The door of a wall printer's cabinet is a pan whose rim ends 20 mm behind its front plane, and the same part is wanted in two places: on the side wall to hold the lock's cam, and on the floor to carry a 20 × 8 × 5 mm rubber pad that the rim presses in by 1 mm. The cam's door-side face runs 24 mm behind the door's front plane and its tip stops 13.5 mm from the wall; the door's lower edge is 18.5 mm above the floor sheet. Cabinet walls are 1.5 mm steel, painted after assembly, the lock pulls with up to 50 N, and 600 parts a year cover both places.

Both jobs need a small face standing square on a sheet, 24 mm behind the door's front. One angle with equal legs does both, so there is a single part to cut and stock.

Legs of 22 mm suit each place. On the wall, the free leg overlaps the cam by 8.5 mm. On the floor, the pad glued to its upper end covers 14 to 22 mm, where the rim's lower edge comes.

The angle is DC01 sheet like the cabinet, so it welds to the walls without trouble and is powder coated with them. It is 2 mm thick and 30 mm wide. At 50 N, about 14 mm from the bend, the stress is 700 / (30 × 2² / 6) = 35 MPa. It is laser cut and bent once, with no holes, because welding fixes it and the pad sticks on.

The part in OpenSCAD (millimetres):

```openscad
/*
Keeper. Welded in twice: on the wall the lock's cam goes behind it, and on the floor it carries the pad that the door shuts against.

The origin is on the outside of the bend, midway along the width. On the wall, x runs off the wall and y to the rear, from 22 behind the door's front.
On the floor, y is up and x runs to the rear, from 24 behind the door's front.
*/

$fn = 96;

BRACKET_T = 2;
KEEPER_L = 22;
KEEPER_W = 30;

// Points on an arc of radius r about centre, from angle start to angle end.
function arc(centre, r, start, end, steps = $fn / 4) =
    [for (i = [0 : steps])
        let (a = start + (end - start) * i / steps)
        centre + r * [cos(a), sin(a)]];

// The section of a sheet bent at the origin, with legs of length l and an inner radius of t.
module bent(l, t) {
    centre = [2 * t, 2 * t];
    polygon(concat(
        [[l, 0], [l, t]],
        arc(centre, t, 270, 180),
        [[t, l], [0, l]],
        arc(centre, 2 * t, 180, 270)
    ));
}

linear_extrude(height = KEEPER_W, center = true)
    bent(KEEPER_L, BRACKET_T);
```
